- Full-width handle of a steel tool drawer, with room for a paper label along its front.
- It hangs on a lip of the drawer front: 0.91 mm steel, 532 mm long, 10 mm deep, pointing down. Above the lip the front rises to the rear at 38 degrees.
- The lip has six 4 mm holes, 100 mm apart, centred 4 mm above its lower edge.
- Datum: front face of the lip. The cabinet's face is 5.4 mm ahead, and nothing may stand proud of it. The drawer's panel is 19.7 mm behind.
- The opening is 540 mm wide; a plastic cap closes each end of the handle and snaps into it.
- Load: a tug of 200 N outwards, anywhere along it. It must not rattle or slide off sideways.
- Oily hands, solvents. 7,500 a year.

One constant section 532.6 mm long calls for an extrusion. I choose 6063-T6 aluminium, sawn and drilled, which stands oily hands without paint.

The section is 20 mm high and 8.1 mm deep. In front is a label channel, 1.8 mm deep. Behind a 2.4 mm web, a groove 8 mm deep takes the lip, and a ledge at the top lies on the sloping front. If the groove's 1.2 mm rear wall took the whole 200 N at its mouth over only 100 mm of length, it would see 67 MPa, well within this alloy.

The groove is 1.5 mm wide, so the handle slides on past the coated lip with about 0.45 mm of play. Six dimples, staked from behind, take that play up: each is 1 mm high, seats in a hole of the lip and presses the lip against the web. That stops rattle and sideways travel without screws. A 5 mm hole near each end takes the cap's peg.

The model, in OpenSCAD:

```openscad
/* Pull. As staked from behind: each dimple seats in a hole of the lip and presses the lip against the groove's front wall.

The origin is the middle of the pull's front face, with y to the rear; the datum, the lip's front face, lies at y = 5.4.
*/

$fn = 96;

SHEET = 0.91;
FRONT_W = 532;
HOOD_ANGLE = 38;
PULL_H = 20;
PULL_WALL = 1.2;
PULL_LIP = 2.5;
LABEL_SLOT = 1.8;
LIP_L = 10;
GROOVE_D = 8;
PULL_WEB = 2.4;
PULL_PLAY = 0.3;
PEG_HOLE = 5;
PEG_INSET = 6.5;
// dimples that fix the pull to the lip
STAKES = 6;
STAKE_PITCH = 100;
STAKE_HOLE = 4;
STAKE_RISE = 4;
STAKE_H = 1;
PULL_L = FRONT_W + 2 * PULL_PLAY;
LIP_BACK = PULL_WALL + LABEL_SLOT + PULL_WEB;  // from the face of the pull to the lip that carries it
eps = 0.01;

// A label channel in front; behind it a deep groove takes the front's lip, and a ledge lies on the hood.
module pull_blank() {
    half = PULL_H / 2;
    groove = SHEET + 2 * PULL_PLAY;
    seat = half - PULL_LIP - LIP_L - PULL_PLAY;
    ledge = LIP_BACK + (PULL_LIP - PULL_WALL) / tan(HOOD_ANGLE);
    slot_back = PULL_WALL + LABEL_SLOT;
    groove_back = LIP_BACK + groove;
    outline = [
        [0, -half],
        [LIP_BACK, -half],
        [LIP_BACK, seat - PULL_WALL],
        [groove_back + PULL_WALL, seat - PULL_WALL],
        [groove_back + PULL_WALL, seat + GROOVE_D],
        [groove_back, seat + GROOVE_D],
        [groove_back, seat],
        [LIP_BACK, seat],
        [LIP_BACK, half - PULL_WALL],
        [ledge, half - PULL_WALL],
        [ledge, half],
        [0, half],
        [0, half - PULL_LIP],
        [PULL_WALL, half - PULL_LIP],
        [PULL_WALL, half - PULL_WALL],
        [slot_back, half - PULL_WALL],
        [slot_back, PULL_WALL - half],
        [PULL_WALL, PULL_WALL - half],
        [PULL_WALL, PULL_LIP - half],
        [0, PULL_LIP - half],
    ];
    difference() {
        rotate([90, 0, 90])
            linear_extrude(PULL_L, center = true)
                offset(r = 0.4) offset(delta = -0.4)  // rounds the outer corners
                    polygon(outline);
        // pegs
        for (side = [-1, 1])
            translate([side * (PULL_L / 2 - PEG_INSET), 0, 0])
                rotate([-90, 0, 0])
                    cylinder(h = 2 * LIP_BACK, d = PEG_HOLE);
    }
}

gap = 2 * PULL_PLAY;
flank = 2;
y = LIP_BACK + SHEET + gap;
z = PULL_H / 2 - PULL_LIP - LIP_L + STAKE_RISE;

// The cone keeps its slope as it runs on by eps behind the face.
module dimple() {
    translate([0, 0, -eps])
        cylinder(
            h = STAKE_H + eps,
            r1 = STAKE_HOLE / 2 + flank * (gap + eps),
            r2 = STAKE_HOLE / 2 - flank * (STAKE_H - gap)
        );
}

module dimples(face) {
    for (i = [0 : STAKES - 1])
        translate([(i - (STAKES - 1) / 2) * STAKE_PITCH, face, z])
            rotate([90, 0, 0])
                dimple();
}

difference() {
    union() {
        pull_blank();
        dimples(y);
    }
    dimples(y + PULL_WALL);
}
```
